Behind the cabin of a toy sports car, a dark panel suggests the engine bay and hides two screw heads. Datum: x rearward, y from the middle, z up from the floor; mm.

- It lies in a recess of the white rear deck, 2 deep. Half outline (x, y): (156, 0), (156, 7), (159, 16), (165, 19), (184, 19); open at the rear.
- Deck surface, middle and side: z 60.8 and 61.3 (y 15) at x 155; 58.4 and 59.2 (y 17) at x 170; 55.8 and 56.6 (y 19) at x 186.
- Two cups in the deck at (178.6, ±15): 4.9 bore, floor at z 48.6, with a hole for a 2.3 × 8 screw from below, head at z 46.8.
- A moving link swings in a slot that ends at x 156.4, up to 5.4 either side of the middle.
- A child leans on it with 50 N.
- No fastener may show from above. 100,000 a year.

The recess settles the outline, and I keep 0.3 clear all round. The panel is black ABS, injection moulded, so it needs no paint. It starts 0.4 below the deck's surface and is 1.55 thick, which leaves 0.05 over the recess floor. A leaning hand presses it on to the deck, and the panel itself hardly bends.

Two bosses reach down into the deck's cups and take the screws from below. Their pilots run 0.7 past the screws' tips.

The front edge is cut back to x 156.8 across the middle 12 mm, to stay clear of the link's slot. A centre groove and three slanted louvres a side are 0.5 deep and leave 1.05 of wall. All of them draw upward with the show face, so the tool needs no slides.

The model, in build123d:

```python
"""Engine cover."""

import math
from functools import cache
from build123d import *

WALL = 1.8
DRAFT, LEAST_DRAFT = 0.8, 0.6
PILOT_D = 1.9
BOSS_D = 4.8
SPIGOT = 0.8
DECK_ROWS = [
    (124, (0, 63.4), (14, 63.1), (26, 61.3), (36, 53)),
    (140, (0, 62.8), (14, 62.7), (25, 61), (36, 51.4)),
    (155, (0, 60.8), (15, 61.3), (24.5, 60.1), (36, 50.6)),
    (170, (0, 58.4), (17, 59.2), (24.5, 58.6), (36, 51.8)),
    (186, (0, 55.8), (19, 56.6), (24.5, 56.4), (36, 53))]
DECK_END = 184
COVER_SCREWS, COVER_SEAT = [(178.6, 15), (178.6, -15)], 46.8       # driven from under the tail
LINK_END = 154.6
COVER_PLAN = [(156, 0), (156, 7), (159, 16), (165, 19), (DECK_END, 19), (DECK_END, 0)]
COVER_SUNK, LOUVRES, LOUVRE = 2, (163, 170, 177), [(0, 2), (1.2, 2), (3.6, 16), (2.4, 16)]


def spot(u, v, level, axis):
    """The point (u, v) of a sketch across that axis: (x, y) across z, (x, z) across y, (y, z) across x."""
    return Vector(*{"z": (u, v, level), "y": (u, level, v), "x": (level, u, v)}[axis])


def outline(points, level, axis="z", inset=0):
    """A closed sketch through points (u, v) or (u, v, corner radius), moved in by inset."""
    flat = [Vector(*p[:2]) for p in points]
    hand = math.copysign(1, sum(a.cross(b).Z for a, b in zip(flat, flat[1:] + flat[:1])))
    corners = []
    for k, p in enumerate(points):
        a, b = (flat[k] - flat[k - 1]).normalized(), (flat[(k + 1) % len(flat)] - flat[k]).normalized()
        at = flat[k] + Vector(-a.Y - b.Y, a.X + b.X) * (hand * inset / (1 + a.dot(b)))
        if len(p) == 2:
            corners.append([at])
            continue
        turn, radius = math.acos(a.dot(b)), max(p[2] - inset * math.copysign(1, hand * a.cross(b).Z), 0.1)
        leg = radius * math.tan(turn / 2)
        corners.append([at - a * leg, at + (b - a).normalized() * radius * (1 / math.cos(turn / 2) - 1), at + b * leg])
    corners, edges = [[spot(p.X, p.Y, level, axis) for p in corner] for corner in corners], []
    for corner, following in zip(corners, corners[1:] + corners[:1]):
        edges += [Edge.make_three_point_arc(*corner)] if len(corner) > 1 else []
        edges.append(Edge.make_line(corner[-1], following[0]))
    return Wire(edges)


def lean(depth, draft=DRAFT):
    return abs(depth) * math.tan(math.radians(draft))


def prism(points, start, end, axis="z", draft=DRAFT, inset=0, bevel=0):
    """A sketch at start, extruded to end: it narrows by draft (grows, if negative), and its far edge has a bevel."""
    knee = end - math.copysign(bevel, end - start)
    levels = [(start, inset), (knee, inset + lean(knee - start, draft))]
    levels += [(end, levels[1][1] + bevel)] if bevel else []
    return Solid.make_loft([outline(points, level, axis, by) for level, by in levels], ruled=True)


def post(at, d, start, end, axis="z", draft=0):
    """A round post or bore, d across at start."""
    a, b = spot(*at, start, axis), spot(*at, end, axis)
    plane = Plane(a, z_dir=b - a, x_dir=(0, 1, 0) if axis == "x" else (1, 0, 0))
    if draft:
        return Solid.make_cone(d / 2, d / 2 - lean(end - start, draft), abs(end - start), plane)
    return Solid.make_cylinder(d / 2, abs(end - start), plane)


def rect(u0, u1, v0, v1, *radius):
    return [(u0, v0, *radius), (u1, v0, *radius), (u1, v1, *radius), (u0, v1, *radius)]


def flipped(points):
    return [(p[0], -p[1], *p[2:]) for p in points]


def paired(points):
    return points, flipped(points)


def whole(half):
    """An outline from its right half, which starts and ends on the middle line."""
    ends = lambda end, near: [end] * (end[0] != near[0])
    return ends(half[0], half[1]) + half[1:-1] + ends(half[-1], half[-2]) + flipped(half[-2:0:-1])


def shifted(points, du=0, dv=0):
    return [(p[0] + du, p[1] + dv, *p[2:]) for p in points]


def hull(rows, creases, inset=0, both=False, floor=0, side=False):
    """The solid under a skin (inside it, for a side panel), lofted through its rows and sunk by inset."""
    grid, wires = [[Vector(*p) for p in row[1:]] for row in rows], []
    if both:
        last = len(grid[0]) - 1
        grid = [[Vector(-p.X, p.Y) for p in row[:0:-1]] + row for row in grid]
        creases = sorted({last + k * c for c in creases for k in (1, -1)})
    for i, row in enumerate(grid):
        before, after = max(i - 1, 0), min(i + 1, len(grid) - 1)
        normals = [Vector(a.Y - b.Y, b.X - a.X).normalized() for a, b in zip(row, row[1:])]
        points = []
        for k, p in enumerate(row):
            a, b = normals[max(k - 1, 0)], normals[min(k, len(normals) - 1)]
            slope = (grid[after][k] - grid[before][k]).dot((a + b).normalized()) / (rows[after][0] - rows[before][0])
            p -= (a + b) * (inset * math.hypot(1, slope) / (1 + a.dot(b)))
            points.append(Vector(rows[i][0], p.X, p.Y))
        foot = [Vector(p.X, floor - inset, p.Z) if side else Vector(p.X, p.Y, floor - inset) for p in (points[-1], points[0])]
        close = [points[-1], *foot, points[0]]
        wires.append(Wire([*(Edge.make_bezier(*points[a:b + 1]) for a, b in zip(creases, creases[1:])), *map(Edge.make_line, close, close[1:])]))
    return Solid.make_loft(wires)


deck_skin = cache(lambda inset=0: hull(DECK_ROWS, (0, 1, 2, 3), inset, both=True))


def cut(*solids):
    for solid in solids:
        add(solid, mode=Mode.SUBTRACT)


def across(points, start=-60, end=60):
    """A side view (x, z), cut straight across the car."""
    return prism(points, start, end, "y", draft=0)


def screw_pilot(at, seam, root, axis="z"):
    way = math.copysign(1, root - seam)
    return post(at, PILOT_D, seam - way, root - way * 0.2, axis, 0.55)


def boss(at, seam, root, axis="z", spigot=SPIGOT, under=None):
    """A screw boss from the shell at root to the seam, which its spigot passes; the pilot is cored down to the wall.
    Under a sloping skin."""
    way = math.copysign(1, root - seam)
    stem = post(at, BOSS_D, seam - way * spigot, root + way * (6 if under else 0.6), axis, -DRAFT)
    return (stem & under if under else stem) - screw_pilot(at, seam, root, axis)


@cache
def make_engine_cover():
    grooves = [rect(150, 190, -0.5, 0.5), *(plan for x in LOUVRES for plan in paired(shifted(LOUVRE, x)))]
    with BuildPart() as cover:
        add(deck_skin(0.4) & prism(whole(COVER_PLAN), 50, 66, inset=0.3))
        cut(deck_skin(COVER_SUNK - 0.05), across(rect(150, LINK_END + 2.2, 50, 70), -6, 6))
        cut(*(prism(plan, 61, 50, draft=LEAST_DRAFT) - deck_skin(0.9) for plan in grooves))
        add([boss(at, COVER_SEAT + WALL, 55.7, spigot=0, under=deck_skin(1.3)) for at in COVER_SCREWS])
    return cover.part


result = make_engine_cover()
```
